A push handle has to be bolted to the rear wall of a sump without a hole in that wall. Your part is the bracket for one leg.

Datum: the wall's rim, on the outer face. The 3 mm wall runs forward by 7 degrees as it goes down, and the floor is 375 mm below the rim. Inside, a ledge stiffens the wall 35 mm below the rim.

The leg stands beside the bracket, leaning back 9 degrees. Its two M8 bolts run crosswise: the upper one 27.6 mm behind the datum and 59.3 mm below it, the lower one 13.8 mm in front and 321 mm below. Each bolt clamps the bracket between 24 mm washers. A hard push puts about 390 N on the upper bolt and 265 N on the lower. Allow for welding and bending errors in the handle. Two per trolley, 2,000 a year, indoors.

One upright plate can hold both bolts and meet the wall along its whole height, so that the push spreads over a long weld. It is laser cut from 4.76 mm S235.

The inner edge follows the wall's 7 degrees and the outer edge the leg's 9. The plate runs from 38 to 343 mm below the rim, so its ends come close to the inside ledge and to the floor, where the thin wall is best supported.

The outer edge passes about 15 mm from the bolt centres, which leaves the 24 mm washers fully on the plate. On the wall side they stay at least 13 mm from the wall, clear of the weld bead. Holes of 9 mm give the M8 bolts 1 mm of play for errors in the handle. The two outer corners have a 10 mm radius, since people walk behind them. The lug is welded on and powder coated with the sump.

The model, in FreeCAD:

```python
"""Handle lug. Lies flat; the origin is the rim of the rear wall."""

from math import cos, radians, sin, tan
import FreeCAD as App
import Part
from FreeCAD import Vector

LEAN = 7  # of all four walls
HANDLE_OFF = 37
HANDLE_LEAN = 9
HANDLE_HOLES = (-325, -60)
LUG_THICK, LUG_END, LUG_EDGE, LUG_R = 4.76, 22, 15, 10  # lugs on the rear wall
M8_CLEAR = 9
SLOPE = tan(radians(LEAN))


def along(start, lean, length):
    """The point at a length from start, on a line that leans back from upright."""
    return start + Vector(-length * sin(radians(lean)), length * cos(radians(lean)), 0)


def on_leg(length):
    """A point on the axis of a handle leg, from the rim of the rear wall."""
    return along(Vector(-HANDLE_OFF, 0, 0), HANDLE_LEAN, length)


low, high = on_leg(HANDLE_HOLES[0] - LUG_END), on_leg(HANDLE_HOLES[1] + LUG_END)
corners = [
    Vector(-low.y * SLOPE, low.y, 0), Vector(-high.y * SLOPE, high.y, 0),
    Vector(high.x - LUG_EDGE, high.y, 0), Vector(low.x - LUG_EDGE, low.y, 0),
]
outline = Part.makePolygon(corners + corners[:1])
lug = Part.Face(outline).extrude(Vector(0, 0, LUG_THICK))

upright = [e for e in lug.Edges if e.BoundBox.ZLength > LUG_THICK / 2]
upright.sort(key=lambda e: e.CenterOfMass.x)
lug = lug.makeFillet(LUG_R, upright[:2])

holes = [Part.makeCylinder(M8_CLEAR / 2, LUG_THICK, on_leg(length)) for length in HANDLE_HOLES]
lug = lug.cut(holes)

result = lug
Part.show(result)
```
